- Core of the small tower over each knuckle of a hand exoskeleton. It guides a 0.6 mm tendon from its sheath to a cam.
- Origin: the cam's pivot. x points to the wrist, y away from the finger.
- Two cheek plates, 6 mm apart, with back edges at x 22, are riveted through at (17.5, 11) and (17, 36).
- Cam between them: 55.5 mm radius, 5.5 thick, grooved rim. A bridge over the groove's rear end holds the tendon in, and stands 1.2 mm above the rim. In a fist the rim lies wholly outside the cheeks.
- Sheave on the cheeks: 12 mm across, 4 wide, at (17, 48.5).
- Sheath ferrule: a 4 mm shank, 6 long, enters from x 31 at y 53.8 and pushes with 12.7 N steadily, 17.3 N at peak.
- The tower swivels 15° each way on a 3 mm pin along y at x 10, above a bracket at y 2.5. A 2.5 mm stop pin at x 16.8 stands up to y 6.5.
- A slack tendon must not leave the cam.
- Worn on the hand; 150 a year.

Swivel bearing, sheath anchor and tendon guard come in one piece, with bores in three directions. At 150 a year that suits powder printing in PA12, with no mould.

The body is 6 mm thick, the gap between the cheeks. At its foot a 3.1 mm bore, 17.5 mm long, turns on the swivel pin. The underside is stepped to clear the stop pin's top by 1 mm.

At the top, a block 8 mm thick takes the ferrule in a 4.2 mm bore, and a 2 mm hole leads the tendon on. A 12.8 mm opening clears the sheave. The peak push of 17.3 N bends the neck round the sheave hardest obliquely below it, with 0.20 Nm where it is 5 mm wide. That is about 8 MPa, even without the cheeks' help.

A curved hood runs 2 mm above the cam's rim, and clears its bridge by 0.8 mm. With the finger straight, a slack tendon can lift to the hood but not slip past the cam, as only 0.25 mm is open on each side. As the finger bends, the rim turns out from under the hood, and on the thumb it lies beyond it throughout. There the cam's bridge alone holds the tendon in its groove.

The part in build123d (millimetres):

```python
"""Tower spine."""

import math
from build123d import *

GLUE_GAP = 0.1
DRILL_POINT = 0.3  # of the diameter
TENDON_D = 0.6
CAM_R = 55.5
CAM_GROOVE = 2
TENDON_SINK = CAM_GROOVE - TENDON_D / 2
TENDON_R = CAM_R - TENDON_SINK
SHEAVE_D = 12
SHEAVE_ROOT = 10
SHEAVE_AT = (17, TENDON_R - (SHEAVE_ROOT + TENDON_D) / 2)
TOWER_GAP = 6
TOWER_BACK = 31
HOOD = (57.5, 63, 72, 118)
TOWER_RIVETS = [(17.5, 11), (17, 36)]
CHEEK_BACK = 22
SWIVEL_X = 10
SWIVEL_Y = (2.5, 20)
SWIVEL_D = 3
TONGUE_R = 3.25
RIVET_D = 2.5
FERRULE_SHANK = 4


def polar(r, angle, about=(0, 0)):
    return (about[0] + r * math.cos(math.radians(angle)), about[1] + r * math.sin(math.radians(angle)))


def turned(point, angle):
    return tuple(Vector(*point).rotate(Axis.Z, angle))[:2]


def seat(at, way=(0, 0, 1)):
    """A place on a face; its z points out of the material."""
    return Plane(tuple(at), z_dir=tuple(way)).location


def outline(points):
    """A polygon that faces up, whichever way its corners run."""
    points = [tuple(p) for p in points]
    if sum(a[0] * b[1] - a[1] * b[0] for a, b in zip(points, points[1:] + points[:1])) < 0:
        points.reverse()
    return Face(Wire.make_polygon(points))


def disc(r, at=(0, 0)):
    return Pos(*at) * Face(Wire.make_circle(r))


def strip(x0, x1, y0, y1, angle=0):
    return outline([turned(p, angle) for p in ((x0, y0), (x1, y0), (x1, y1), (x0, y1))])


def band(r0, r1, a0, a1):
    """A sector of a ring, anticlockwise from a0 to a1."""
    edges = [Edge.make_three_point_arc(*(polar(r1, a) for a in (a0, (a0 + a1) / 2, a1))), Edge.make_line(polar(r1, a1), polar(r0, a1))]
    if r0:
        edges.append(Edge.make_three_point_arc(*(polar(r0, a) for a in (a1, (a0 + a1) / 2, a0))))
    return Face(Wire([*edges, Edge.make_line(polar(r0, a0), polar(r1, a0))]))


def merged(*faces, less=(), within=None):
    with BuildSketch() as sketch:
        for face in faces:
            add(face)
        for face in less:
            add(face, mode=Mode.SUBTRACT)
        if within:
            add(within, mode=Mode.INTERSECT)
    return sketch.sketch.face()


def rounded(face, r, inside=False):
    """The face with its outside corners rounded, or its inside ones."""
    corners = []
    for vertex in face.vertices():
        at = Vector(vertex)
        ways = [e.tangent_at(0) if (e.position_at(0) - at).length < 1e-4 else -e.tangent_at(1) for e in face.edges() if min((e.position_at(k) - at).length for k in (0, 1)) < 1e-4]
        if len(ways) == 2 and (middle := ways[0] + ways[1]).length > 0.1 and face.is_inside(at + middle.normalized() * 0.05) != inside:
            corners.append(vertex)
    return face.fillet_2d(r, corners)


def slab(face, z0, z1, mode=Mode.ADD, on=Plane.XY):
    """Extrudes a sketch between two heights over a plane."""
    extrude(on.offset(z0) * face, z1 - z0, dir=on.z_dir, mode=mode)


def bored(seats, d, depth, lead=0, point=False):
    mouth = [(d / 2 + lead, 0), (d / 2, -lead)] if lead else [(d / 2, 0)]
    tool = Solid.revolve(Plane.XZ * outline([(0, 0), *mouth, (d / 2, -depth), (0, -depth - point * DRILL_POINT * d)]), 360, Axis.Z)
    add([place * tool for place in seats], mode=Mode.SUBTRACT)


TOWER_MOUTH = seat((TOWER_BACK, TENDON_R, 0), (1, 0, 0))

(low, high), front, step = SWIVEL_Y, SWIVEL_X - TONGUE_R, SWIVEL_X + 3.5
knuckle = [(step, high), (front, high), (front, low), (step + 1, low), (step + 1, low + 5), (CHEEK_BACK, low + 5)]  # stepped to pass the stop pin
post = outline([*knuckle, (CHEEK_BACK, 36), (27.5, 44), (27.5, 57), (SHEAVE_AT[0], 60), SHEAVE_AT, (step, 41)])
with BuildPart() as spine:
    slab(merged(post, band(*HOOD)), -TOWER_GAP / 2, TOWER_GAP / 2)
    slab(rounded(strip(CHEEK_BACK + 0.5, TOWER_BACK, TENDON_R - 4, TENDON_R + 4), 1), -4, 4)
    slab(disc(SHEAVE_D / 2 + 0.4, SHEAVE_AT), -4, 4, Mode.SUBTRACT)
    bored([Pos(*p, TOWER_GAP / 2) for p in TOWER_RIVETS], RIVET_D + 0.2, TOWER_GAP)
    bored([seat((SWIVEL_X, low, 0), (0, -1, 0))], SWIVEL_D + 0.1, high - low)
    bored([TOWER_MOUTH], FERRULE_SHANK + 2 * GLUE_GAP, 6.5)
    bored([TOWER_MOUTH], 2, TOWER_BACK - SHEAVE_AT[0])

result = spine.part
```
